Between the side wall of a mobile robot, 1,200 x 900 mm with 70 mm corners, and the raised hood in its middle, 1,040 x 750 mm, lies a flat rim that must be closed. A load plate as large as the body hangs 87 mm above and stays on during service, so the cover has to come away sideways. From the body's centre, M4 threads lie 13.5 mm inside the edge at 160 mm pitch, seven on each long side and five on each short one, all centred; sensors 52 mm square, turned by 45°, rise through the rim at (546, 396) and (-546, -396). The hood is welded to this cover, and 400 pieces are needed a year.

A closed rim could not pass the lift in the middle, so I split it on the diagonal through the two sensors. Each half is an L that slides out over its own corner. The joint then lies in two corners, where the sensor openings already break the rim, and both halves are the same part.

Each piece is 1.9 mm 5052 sheet, laser-cut flat. Aluminium keeps it near 0.8 kg, so one person can draw it out together with its hood, and it welds to a hood of the same alloy.

The inner edge runs 4 mm inside the hood's outline, which gives the hood's wall a seat to be welded on. The sensor openings leave 1 mm all round. The halves stop 0.5 mm short of the diagonal, so they do not bind when slid together. Twelve 4.5 mm holes take the M4 screws.

CAD program (OpenSCAD, mm):

```openscad
// Deck. One of two like halves.

$fn = 192;

SHEET = 1.9;
CLEAR_M4 = 4.5;

LENGTH = 1200;
WIDTH = 900;
CORNER = 70;
HOOD_LENGTH = 1040;
HOOD_WIDTH = 750;
HOOD_SEAT = 4;
HOOD_GAP = 1;
DECK_SCREW_IN = 13.5;
DECK_SCREW_PITCH = 160;
LIDAR_IN = 54;
LIDAR_BODY = 52;

// The points, and the same again half a turn round the robot's axis.
function at_both_ends(points) = concat(points, [for (p = points) [-p[0], -p[1]]]);

DECK_HOLES = at_both_ends(concat(
    [for (k = [-3:3]) [k * DECK_SCREW_PITCH, -WIDTH / 2 + DECK_SCREW_IN]],
    [for (k = [-2:2]) [LENGTH / 2 - DECK_SCREW_IN, k * DECK_SCREW_PITCH]]
));
HOOD_FLAT = [HOOD_LENGTH / 2 - 2 * SHEET, HOOD_WIDTH / 2 - 2 * SHEET];  // where the roof's bends begin
HOOD_SEAM = atan2(HOOD_FLAT[1], HOOD_FLAT[0]);

module rounded_rectangle(length, width, r) {
    offset(r = r)
        square([length - 2 * r, width - 2 * r], center = true);
}

module holes(points, d) {
    for (p = points)
        translate(p)
            circle(d = d);
}

module deck() {
    linear_extrude(height = SHEET)
        difference() {
            rounded_rectangle(LENGTH, WIDTH, CORNER);
            rounded_rectangle(HOOD_LENGTH - 2 * HOOD_SEAT, HOOD_WIDTH - 2 * HOOD_SEAT, 2);
            for (p = at_both_ends([[LENGTH / 2 - LIDAR_IN, WIDTH / 2 - LIDAR_IN]]))
                translate(p)
                    rotate(45)
                        rounded_rectangle(LIDAR_BODY + 2, LIDAR_BODY + 2, 6);
            rotate(HOOD_SEAM)
                translate([-LENGTH, -HOOD_GAP / 2])
                    square([2 * LENGTH, LENGTH]);
            holes(DECK_HOLES, CLEAR_M4);
        }
}

deck();
```
